A pool robot drains through windows in its ASA side wall, each set covered by a rubber flap 71 x 25.5 x 0.8 mm; we need the piece that holds the flap's fixed edge against the wall. Taking the wall face and the line through two 3 mm pegs as datum, the pegs are 44 mm apart and 4.3 mm long, the flap's edge lies 4.7 mm below them and its ends 13.5 mm beyond them, the windows start 5.8 mm above them, and a running track passes 8.5 mm out from the wall. It works in chlorinated water under light flap loads, is never removed, and 80,000 are needed a year.

The flap must be held along its whole edge, or it would curl and leak, so the clamp is a bar of the flap's full 71 mm length. It is 9.3 mm high and ends 1.2 mm short of the windows, which leaves the flap free to bend. I mould it in ASA, like the wall, so that it can be glued on the pegs.

Seated, it leaves 0.68 mm for the 0.8 mm rubber, a squeeze of 15%. The bar is 5.8 mm deep, so its face stands 2 mm clear of the track. Three pockets from the back leave a 2 mm face and 1.8 mm walls, which avoids sink marks. Between them stand two solid blocks with blind 3.06 mm holes for the pegs. The holes are 0.2 mm deeper than the pegs reach, so the bar seats on the rubber and not on the peg tips. No stop sets the 0.68 mm, so a jig must hold the bar's face 6.5 mm from the wall until the glue has set. The front edge is rounded by 0.8 mm.

The part in build123d (millimetres):

```python
"""Drain clamp.

x runs along the bar, y from the flap's edge toward the windows, z out from the wall. z = 0 is the bar's back,
0.68 off the wall face; the line through the pegs lies at y = 30.2. DRAIN_X and CLAMP_X count from the robot's middle.
"""

import math
from build123d import *

DRAFT, FINE = 1, 0.6  # degrees: on walls; on ribs, bosses and bores
CUT = Mode.SUBTRACT
DRAIN_X, DRAIN_Y, DRAIN_Z, DRAIN_T = 160, (-27.5, 43.5), (25.5, 51), 0.8
DRAIN_PEGS, PEG_D, CLAMP_X = [(-14, 30.2), (30, 30.2)], 3, 166.5
CLAMP_SEAT = DRAIN_X + 0.85 * DRAIN_T  # squeezes the flap's edge
WINDOW_Z = (36, 48.5)


def lean(height, angle=DRAFT):
    return abs(height) * math.tan(math.radians(angle))


def rect(x0, x1, y0, y1, r=0):
    with BuildSketch() as sketch:
        with Locations(((x0 + x1) / 2, (y0 + y1) / 2)):
            Rectangle(abs(x1 - x0), abs(y1 - y0))
        if r:
            fillet(sketch.vertices(), r)
    return sketch.sketch


def prism(outline, z0, z1, angle=DRAFT, on=Plane.XY):
    """The outline, drawn at z0 and raised to z1. Its walls lean in by the angle, or out if that is negative."""
    solid = Solid.extrude(Pos(0, 0, z0) * outline.faces()[0], (0, 0, z1 - z0))
    if angle:
        walls = [f for f in solid.faces() if abs(f.normal_at().Z) < 0.01]
        solid = solid.draft(walls, Plane((0, 0, z0), z_dir=(0, 0, z1 - z0)), angle)
    return on.location * solid


def post(d, z0, z1, angle=FINE, at=(0, 0), on=Plane.XY):
    """A boss or core pin, d across at z0, that narrows toward z1 by the angle."""
    foot, high = Plane((*at, z0), z_dir=(0, 0, z1 - z0)), abs(z1 - z0)
    return on.location * (Solid.make_cone(d / 2, d / 2 - lean(high, angle), high, foot) if angle else Solid.make_cylinder(d / 2, high, foot))


high, (y0, y1), z0, z1 = CLAMP_X - CLAMP_SEAT, DRAIN_Y, DRAIN_Z[0], WINDOW_Z[0] - 1.2
with BuildPart() as clamp:
    add(prism(rect(y0, y1, z0, z1, 1.5), 0, high))
    fillet(clamp.faces().sort_by(Axis.Z)[-1].edges(), 0.8)
    stations = [y0 - 1.7, *[y for y, _ in DRAIN_PEGS], y1 + 1.7]
    add([prism(rect(a + 3.5, b - 3.5, z0 + 1.8, z1 - 1.8), 0, high - 2) for a, b in zip(stations, stations[1:])], mode=CUT)
    add([post(PEG_D + 0.06, 0, high - 2, 0, at) for at in DRAIN_PEGS], mode=CUT)

result = clamp.part
```
